The guide for a mower's lifting deck is bolted beside a frame rail, not directly against it. This part fills the gap at each bolt.

- Gap between the guide's flat back and the rail: 18 mm nominal.
- A 2 mm washer (10.5 mm bore, 20 mm outside) lies at the rail's side of the gap. The fitter leaves it out or doubles it to line the guide up with its post.
- One M10 bolt passes through, with a clamp load of up to 25 kN.
- The joint must not settle, or the guide goes out of line.
- Fitted by hand from the side; outdoors.
- Four per machine, 1,200 a year.

Taking the 2 mm washer from the 18 mm gap leaves 16 mm, and that is the spacer's length. The washer does the adjusting, so every spacer can be the same.

The bore is 11 mm, the usual clearance for M10. The outside is 22 mm, slightly more than the washer, so the washer's whole rim is backed.

With 0.5 mm chamfers the contact with the washer runs from 12 to 20 mm diameter, an area of 201 mm². The bolt's 25 kN makes 124 MPa there. S235 yields at 235 MPa, so the joint keeps its length.

It is a simple lathe piece, drilled and parted from bar, then zinc plated.

CAD program (build123d, mm):

```python
"""Guide spacer. A washer behind it is the shim: left out or doubled, it sets the guide over its post."""

from build123d import *

TUBE = 50
RAIL_X = 381
RAIL_IN = RAIL_X - TUBE / 2
GUIDE_X = 338
GUIDE_SHIM = 2


def polygon(points):
    """A sketch through (x, y) or (x, y, corner radius)."""
    area = sum(a[0] * b[1] - a[1] * b[0] for a, b in zip(points, points[1:] + points[:1]))
    with BuildSketch() as s:
        Polygon(*[p[:2] for p in (points if area > 0 else points[::-1])], align=None)
        for x, y, r in [p for p in points if len(p) == 3]:
            fillet(s.vertices().sort_by_distance((x, y, 0))[0], r)
    return s.sketch


def turned(profile):
    """A round piece about z, from its half section (r, z)."""
    with BuildPart() as p:
        revolve(Plane.XZ * polygon(profile), Axis.Z)
    return p.part


CLEAR = {3: 3.4, 4: 4.5, 5: 5.5, 6: 6.6, 8: 9, 10: 11, 12: 13.5, 16: 17.5}
bore = CLEAR[10]
outside = 22
length = RAIL_IN - GUIDE_X - GUIDE_SHIM
edge = 0.5

a, b = bore / 2, outside / 2

result = turned([(a + edge, 0), (b - edge, 0), (b, edge), (b, length - edge), (b - edge, length), (a + edge, length), (a, length - edge), (a, edge)])
```
